This is the chassis of a 120 kg radio-controlled mower, 600 a year, used outdoors and bumped to 3 g. Measure from the engine's crankshaft axis and the chassis' top face. The axles lie 305 mm ahead and 430 behind, 20 below the face. The outer sides are 600 apart. Gear cases bolt to 5 mm brackets welded on them; the cases' lower M8 bolts pass through the sides too, 42 either side of each axle and 78 below the face. Under the sheet, a 3 mm cross rib 45 deep at the front axles and a box beam 40 deep at the rear ones are welded in from side to side. An engine carrier rises and sinks through the chassis: it needs a 250 mm circle about the crankshaft and a tail 209 wide, ending 324 behind. A 550 mm cutter spins underneath. On top sits a box with M8 bolts at ±189, 228, 372 and 516 behind, and M5 screws at ±125, 394 behind. A deflector hangs on M8 bolts at ±250, 337 behind. Two 5 mm chain rods cross 389 ahead and 544 behind, 22 below the face.

Deck and side beams can be one folded sheet, so I cut it by laser from 3 mm S235 and bend it, 965 mm long. The side skirts are 100 mm deep. They take the lower gear-case bolts and act as beams: 120 × 9.81 × 3 × 0.735 / 4 = 650 N m on two 3 × 100 mm webs is 65 MPa, without counting the cut-out top. Each wheel, its middle 88 mm outside the skirt, also bends the skirt sideways: 120 × 9.81 × 3 / 4 × 0.088 = 78 N m. The 3 mm fold can't take that alone: 200 mm of it would see 260 MPa, and S235 yields at 235. The cross rib and the rear beam must be welded in to carry it; the rib's 3 × 45 mm web by itself sees 77 MPa.

Front and rear get lips only 23 mm deep, enough to stiffen the edges while grass passes below. The lips are bent first, then the skirts close the corners.

The opening is a 270 mm circle running into a bay 222 mm wide that ends 330 mm behind the crankshaft. This leaves 10 mm round the circle and 6 mm at the tail. The bay's corners have a 10 mm radius. Holes are 9 mm for M8, 6.5 for M5 and 6 for the rods.

The model, in build123d:

```python
"""Deck. The front is -Y and Z runs up; the crankshaft's axis stands at Y = 15, and the top face lies at Z = 185."""

from build123d import *

SUB = Mode.SUBTRACT
SIDES = (1, -1)
PLATE = 3
CLEAR = {3: 3.4, 4: 4.5, 5: 5.5, 6: 6.6, 8: 9, 10: 11}
WIDE_HOLE = 6.5
DECK_HALF, DECK_FRONT, DECK_REAR = 300, -390, 575
DECK_TOP, LIP_Z, SKIRT_Z = 185, 162, 85
AXLE_Y = (-290, 445)
DECK_UNDER, DECK_INSIDE = DECK_TOP - PLATE, DECK_HALF - PLATE
DECK_MIDDLE = (DECK_FRONT + DECK_REAR) / 2
OPENING_D = 270  # about the crankshaft: the engine's carrier rises and sinks in it
BAY_HALF, BAY_END = 111, 345  # the opening runs on under the box, for the carrier's tail
DEFLECTOR_BOLTS = [(side * 250, 352) for side in SIDES]
ROD_HOLE = 6
ROD_Y, ROD_Z = DECK_FRONT + 16, 163
TYRE_R = 165
UPPER_BOLT, LOWER_BOLT = (50, 33), (42, -58)
GEARBOX_BOLTS = [(side * x, y) for x, y in (UPPER_BOLT, LOWER_BOLT) for side in SIDES]
CRANK_Y = 15
BOX_BOLTS = [(side * 189, y) for side in SIDES for y in (243, 387, 531)]
BULKHEAD_Y = 396
FOOT_SCREWS = [(side * 125, BULKHEAD_Y + 13) for side in SIDES]


def at_x(x):
    return Plane.YZ.offset(x)


def at_y(y):
    return Plane.XZ.offset(-y)


def at_z(z):
    return Plane.XY.offset(z)


def outline(plane, points):
    """A polygon; a third number rounds that corner."""
    with BuildSketch(plane) as sketch:
        Polygon(*[p[:2] for p in points], align=None)
        for u, v, radius in (p for p in points if len(p) > 2 and p[2]):
            fillet(sketch.vertices().sort_by_distance((u, v, 0))[0], radius)
    return sketch.sketch


def pane(plane, u, v, radius=0):
    """A rectangle between two spans."""
    return outline(plane, [(u[0], v[0], radius), (u[1], v[0], radius), (u[1], v[1], radius), (u[0], v[1], radius)])


def discs(plane, spots, d):
    with BuildSketch(plane) as sketch:
        with Locations(*spots):
            Circle(d / 2)
    return sketch.sketch


def folded(plane, line, t, radius=None):
    """The section of a sheet whose middle follows the line, with a bend at each corner."""
    radius, points = radius or t, [Vector(p) for p in line]
    ways = [(b - a).normalized() for a, b in zip(points, points[1:])]
    left, right = [], []
    for point, before, after in zip(points, ways[:1] + ways, ways + ways[-1:]):
        turn = before.cross(after).Z
        out = Vector(0, 0, 1).cross(before + after) * (t / 2 / (1 + before.dot(after)))
        for side, sign in ((left, 1), (right, -1)):
            corner = point + out * sign
            side.append((corner.X, corner.Y, 0 if abs(turn) < 1e-9 else radius if turn * sign > 0 else radius + t))
    return outline(plane, left + right[::-1])


def block(x, y, z, radius=0, along="z", mode=Mode.ADD):
    """A block between three spans; its edges along one axis are rounded."""
    sketch, span = {"x": lambda: (pane(at_x(x[0]), y, z, radius), x), "y": lambda: (pane(at_y(y[1]), x, z, radius), y),
                    "z": lambda: (pane(at_z(z[0]), x, y, radius), z)}[along]()
    extrude(sketch, span[1] - span[0], mode=mode)


def boss(z0, z1, d, spot=(0, 0), mode=Mode.ADD):
    extrude(discs(at_z(z0), spot if isinstance(spot, list) else [spot], d), z1 - z0, mode=mode)


def both(half):
    return -half, half


def carrier_bay():
    block(both(BAY_HALF), (CRANK_Y, BAY_END), (DECK_UNDER - PLATE, DECK_TOP), 10, mode=SUB)


x, z, bend = DECK_HALF - PLATE / 2, DECK_TOP - PLATE / 2, 2 * PLATE
front, rear = DECK_FRONT + PLATE / 2, DECK_REAR - PLATE / 2
with BuildPart() as part:
    extrude(folded(at_y(DECK_REAR - bend), [(-x, SKIRT_Z), (-x, z), (x, z), (x, SKIRT_Z)], PLATE), DECK_REAR - DECK_FRONT - 2 * bend)
    extrude(folded(at_x(0), [(front, LIP_Z), (front, z), (rear, z), (rear, LIP_Z)], PLATE), DECK_HALF - bend, both=True)
    for span in ((-DECK_HALF, -DECK_INSIDE), (DECK_INSIDE, DECK_HALF)):  # the skirts close the corners
        block(span, (DECK_FRONT, DECK_REAR), (SKIRT_Z, DECK_TOP - bend))
    for span in ((DECK_FRONT, DECK_FRONT + PLATE), (DECK_REAR - PLATE, DECK_REAR)):
        block(both(DECK_INSIDE - 0.4), span, (LIP_Z, DECK_TOP - bend))
    boss(DECK_UNDER, DECK_TOP, OPENING_D, (0, CRANK_Y), SUB)
    carrier_bay()
    boss(DECK_UNDER, DECK_TOP, CLEAR[8], BOX_BOLTS + DEFLECTOR_BOLTS, SUB)
    boss(DECK_UNDER, DECK_TOP, WIDE_HOLE, FOOT_SCREWS, SUB)
    extrude(discs(at_x(0), [(y + u, TYRE_R + v) for y in AXLE_Y for u, v in GEARBOX_BOLTS[2:]], CLEAR[8]), DECK_HALF, both=True, mode=SUB)
    extrude(discs(at_x(0), [(ROD_Y, ROD_Z), (2 * DECK_MIDDLE - ROD_Y, ROD_Z)], ROD_HOLE), DECK_HALF, both=True, mode=SUB)

result = part.part
```
